Under a robot's cast foot goes a cover that also carries its controller and is clamped between foot and rails by four M8 screws on a 170 mm square, 12 kN each. The foot is 272 mm across, with a 98 mm wide box out to x = -180. It has M4 threads at (126, 0), (±52, 115), (±50, -116) and (-160, ±41). Locating pins at (85, ±60) have collars 16 mm wide and 3 mm high that stand on the rails. Board posts with M3 studs stand at (-13 and 67, ±7 and ±53) and (-89, ±45). A braking resistor needs four M4 screws on 35 x 37 mm round (0, 88); it takes 1,800 W for 0.3 s in a stop. Nothing may stand out below. Make 800 a year.

One flat sheet does the whole job, so it is laser-cut from 4 mm 5052-H32, then countersunk and tapped in a jig. Its edge stays 1 mm inside the foot's.

The thickness serves several needs. A 9.4 mm countersink for the M4 heads is 2.45 mm deep and leaves 1.5 mm above it. The M3 posts get eight turns of thread. The pin collars, 3 mm high, end below the top face and can't hold the foot off.

Round each collar is a slot 17 mm wide and 21 mm long, so the plate never does the locating; the foot does that on the pins themselves.

Aluminium also spreads the resistor's heat. One stop gives 1,800 × 0.3 = 540 J, and the plate weighs about 0.66 kg, so it warms by 540 / (0.66 × 880) = 0.9 K.

The part in CadQuery (millimetres):

```python
"""Bottom plate."""

import cadquery as cq

BOLT_PITCH = 170
FOOT_PIN_Y = 60
FOOT_PIN_COLLAR = (16, 3)
FOOT_SLOT = 4
BOTTOM_PLATE = 4
BASE_D = 272
BOX_END = -180
BOX_W = 98
FLOOR_SCREWS = ((126, 0), (52, 115), (-52, 115), (50, -116), (-50, -116), (-160, 41), (-160, -41))
CONTROL_BOARD_AT = (27, 30)
CONTROL_HOLES = tuple((x, y) for x in (-40, 40) for y in (-23, 23))
STACK_POSTS = tuple((CONTROL_BOARD_AT[0] + x, side * CONTROL_BOARD_AT[1] + y) for side in (1, -1) for x, y in CONTROL_HOLES)
END_POSTS = ((-89, 45), (-89, -45))
SHUNT_AT = (0, 88)
SHUNT_HOLES = tuple((x, y) for x in (-17.5, 17.5) for y in (-18.5, 18.5))
CLEAR = {2.5: 2.9, 3: 3.4, 4: 4.5, 5: 5.5, 6: 6.6, 8: 9, 10: 11}

BOLTS_AT = tuple((x * BOLT_PITCH / 2, y * BOLT_PITCH / 2) for x in (-1, 1) for y in (-1, 1))
FOOT_PINS = tuple((BOLT_PITCH / 2, side * FOOT_PIN_Y) for side in (-1, 1))


def bottom_plate_blank():
    slot_w = FOOT_PIN_COLLAR[0] + 1
    tongue = (
        cq.Workplane("XY")
        .box(80, BOX_W - 2, BOTTOM_PLATE, centered=(False, True, False))
        .translate((BOX_END + 1, 0, 0))
    )
    return (
        cq.Workplane("XY")
        .circle(BASE_D / 2 - 1)
        .extrude(BOTTOM_PLATE)
        .union(tongue)
        .faces(">Z").workplane(origin=(0, 0, 0))
        .pushPoints(BOLTS_AT)
        .hole(CLEAR[8])
        .faces(">Z").workplane(origin=(0, 0, 0))
        .pushPoints(FOOT_PINS)
        .slot2D(FOOT_SLOT + slot_w, slot_w, 90)
        .cutThruAll()
    )


result = (
    bottom_plate_blank()
    # plate screws, countersunk from below, where the workplane's y points to -y
    .faces("<Z").workplane(origin=(0, 0, 0))
    .pushPoints([(x, -y) for x, y in FLOOR_SCREWS])
    .cskHole(CLEAR[4], 9.4, 90)
    # resistor screws
    .faces(">Z").workplane(origin=(0, 0, 0))
    .pushPoints([(SHUNT_AT[0] + x, SHUNT_AT[1] + y) for x, y in SHUNT_HOLES])
    .hole(4)
    # post threads
    .faces(">Z").workplane(origin=(0, 0, 0))
    .pushPoints(STACK_POSTS + END_POSTS)
    .hole(3)
)
```
